Two hand-tightened nuts and this piece hold the two sides of a toy car together. Measured from the middle of the car, the clamped stack reaches 15 mm each way and has 24 mm bores; the nuts sit from 15 to 25 mm on either side, run on an M24 × 3 thread, and pull with 330 N when an adult tightens them. Each end must also take the maker's plastic screw, M18 × 2.5 with 15 mm of thread, without weakening the part between the nuts. The maker has presses and lathes but no unscrewing moulds, and needs 10,000 a year.

The screws go in beyond the nuts, and that sets the length. Each half has 25 mm to the nut's outer face, a short gap, then 17.5 mm for the inside thread and its plain mouth: 88 mm in all.

Between the nuts the wall stays thick. With a 20.6 mm thread root and a bore of at most 15.2 mm, 330 N gives 2.2 MPa. At the ends only 1.3 mm is left between the two threads and 1 mm round the mouth, but the nuts' pull doesn't reach there.

It is moulded in ABS, in two halves that part along the axis. The outside thread's sloping flanks release that way, and its 23.6 mm crests slide through the bores. A core pin from each end forms the tapered bore.

The inside threads would need unscrewing cores, so a lathe tool chases them afterwards. At about a minute a rod that is some 170 hours a year. Tumbling takes off the burrs. Plain 20.4 mm ends help to start the nut.

The model, in CadQuery:

```python
"""Rod."""

from math import radians, tan
import cadquery as cq

DRAFT = 1
BORE_DRAFT = 0.75
ROD_LENGTH = 88
FLANK = 30
LEAD = 3
ROD_MAJOR = 23.6
ROD_ROOT = 20.6
ROD_CREST = 0.45
ROD_END = 20.4
ROD_END_LENGTH = 3
EDGE_BREAK = 0.25
MOUTH = 18.4
MOUTH_DEPTH = 2.5
INNER_LEAD = 2.5
INNER_MAJOR = 18
INNER_MINOR = 15.6  # at the first turn; the core pin's draft narrows it to 15.2 at the last
INNER_TURNS = 7
GROOVE_TIP = 0.45  # root of the rod's inside threads, which are chased after moulding for want of unscrewing cores


def lean(height, angle=DRAFT):
    """How far a drafted wall moves over its height."""
    return height * tan(radians(angle))


def thread_groove(root, opening, tip, lead):
    """One right-hand turn of a 60 degree groove, from its root diameter to its opening; it starts on +X at z = 0."""
    wide = tip / 2 + lean(abs(opening - root) / 2, FLANK)
    path = cq.Workplane(obj=cq.Wire.makeHelix(lead, lead, root / 2))
    return (
        cq.Workplane("XZ")
        .polyline([(root / 2, -tip / 2), (opening / 2, -wide), (opening / 2, wide), (root / 2, tip / 2)])
        .close()
        .sweep(path, isFrenet=True)
    )


def stack(groove, heights):
    """Copies of a groove, one starting at each height."""
    return groove.newObject([groove.val().moved(cq.Location((0, 0, z))) for z in heights])


def rod_blank():
    """The rod as moulded: finished but for the groove of its inside threads."""
    end = ROD_LENGTH / 2
    neck, mouth = end - ROD_END_LENGTH, end - MOUTH_DEPTH
    throat = mouth - lean((MOUTH - INNER_MINOR) / 2, FLANK)
    half = [(INNER_MINOR / 2 - lean(throat, BORE_DRAFT), 0), (INNER_MINOR / 2, throat), (MOUTH / 2, mouth), (MOUTH / 2 + lean(MOUTH_DEPTH), end - EDGE_BREAK), (MOUTH / 2 + EDGE_BREAK, end),
            (ROD_END / 2 - EDGE_BREAK, end), (ROD_END / 2, end - EDGE_BREAK), (ROD_END / 2, neck), (ROD_MAJOR / 2, neck - lean((ROD_MAJOR - ROD_END) / 2, FLANK))]
    rod = (
        cq.Workplane("XZ")
        .polyline(half + [(r, -z) for r, z in half[::-1] if z])
        .close()
        .revolve(360, (0, 0, 0), (0, 1, 0))
    )
    tip = LEAD - ROD_CREST - 2 * lean((ROD_MAJOR - ROD_ROOT) / 2, FLANK)
    turns = int(end // LEAD)
    groove = thread_groove(ROD_ROOT, ROD_MAJOR + 0.2, tip, LEAD)
    return rod.cut(stack(groove, [k * LEAD for k in range(-turns - 1, turns + 1)]))


end = ROD_LENGTH / 2
groove = thread_groove(INNER_MAJOR, INNER_MINOR - 2 * lean(INNER_TURNS * INNER_LEAD, BORE_DRAFT) - 0.2, GROOVE_TIP, INNER_LEAD)
inner_thread = stack(groove, [end - k * INNER_LEAD for k in range(1, INNER_TURNS + 1)])
rod = rod_blank()
for flip in (0, 180):
    rod = rod.cut(inner_thread.rotate((0, 0, 0), (1, 0, 0), flip))

result = rod
```
